In a combat robot's nose, a steel plate is bolted up under a printed nylon body, and stops on metal posts. The gap left between plate and body is 1.6 mm, give or take 0.2 mm from the print. This part fills it and keeps the body from rattling.

Positions are from the weapon shaft's axis, x aft:

- a 14 mm sleeve at the origin;
- two 10 mm posts at x 20.5, y ±17.8;
- a motor can, 35 mm across and turning at 16,300 rpm, whose front edge comes to x 28. Nothing may touch it;
- the steel plate tapers from 6 mm half width at x -12 to 31.8 mm at x 27.5, with 7 mm corners.

It should press the body with 1 kN or more. Three a year, fitted by hand from below.

A hard shim would be loose on one print and too thick for the next, so the gap calls for something that gives. I take 2 mm natural rubber of 50 Shore A. In a 1.6 mm gap it is squeezed 0.4 mm, and between 0.2 and 0.6 mm over the print's scatter. I estimate 2.5 kN of clamping at the middle of that range, still to be tested. On the loosest print, squeezed only 0.2 mm, the pad gives about 1 kN, with nothing left over for a thin sheet or for the rubber's set. So sheet and gap are measured at fitting: where the sheet is less than 0.3 mm thicker than the gap, plastic film of the pad's outline goes under it, to bring the squeeze back to 0.4 mm.

Rubber keeps its volume, so it needs space to bulge. The outline stays 1.5 mm inside the steel plate's edge and 1.5 mm off the posts. It ends at the posts' centreline, x 20.5, which leaves over 7 mm to the turning can.

A 15 mm hole drops over the 14 mm sleeve and locates the pad, so it needs no glue. The shape is flat, and is cut from sheet without a tool.

CAD program (OpenSCAD, mm):

```openscad
// Web pad. Rubber of 50 Shore A between the lower plate and the chassis. The
// sleeve locates it; it ends at the posts, so that its bulge stays off the
// motor's can. The origin is 90 mm aft of the weapon shaft's axis, level with
// the pad's underside.

$fn = 96;

SHAFT_X = -90;
NOSE_BOLTS = [[-69.5, 17.8], [-69.5, -17.8]];
LOWER_NOSE_R = 12;
LOWER_EAR_R = 7;
POST_D = 10;
WEB_PAD_T = 2;
WEB_PAD_ROOM = 1.5;
WEB_PAD_PLAY = 0.5;
SLEEVE_D = 14;

// A closed outline from its half at +y.
function both_sides(points) = concat(
    points,
    [for (i = [len(points) - 1 : -1 : 0]) [points[i][0], -points[i][1]]]
);

// Rounds the outer corners.
module round_corners(r) {
    offset(r = r) offset(delta = -r) children();
}

module lower_outline() {
    round_corners(LOWER_EAR_R)
        polygon(both_sides([
            [NOSE_BOLTS[0][0] + LOWER_EAR_R, NOSE_BOLTS[0][1] + 2 * LOWER_EAR_R],
            [SHAFT_X - LOWER_NOSE_R, LOWER_NOSE_R / 2]
        ]));
}

post_x = NOSE_BOLTS[0][0];
post_y = NOSE_BOLTS[0][1];

module pad() {
    linear_extrude(height = WEB_PAD_T)
        difference() {
            round_corners(1)
                difference() {
                    intersection() {
                        offset(delta = -WEB_PAD_ROOM) lower_outline();
                        translate([post_x + SHAFT_X, -post_y])
                            square([-SHAFT_X, 2 * post_y]);
                    }
                    for (p = NOSE_BOLTS)
                        translate(p) circle(r = POST_D / 2 + WEB_PAD_ROOM);
                }
            translate([SHAFT_X, 0]) circle(r = SLEEVE_D / 2 + WEB_PAD_PLAY);
        }
}

pad();
```
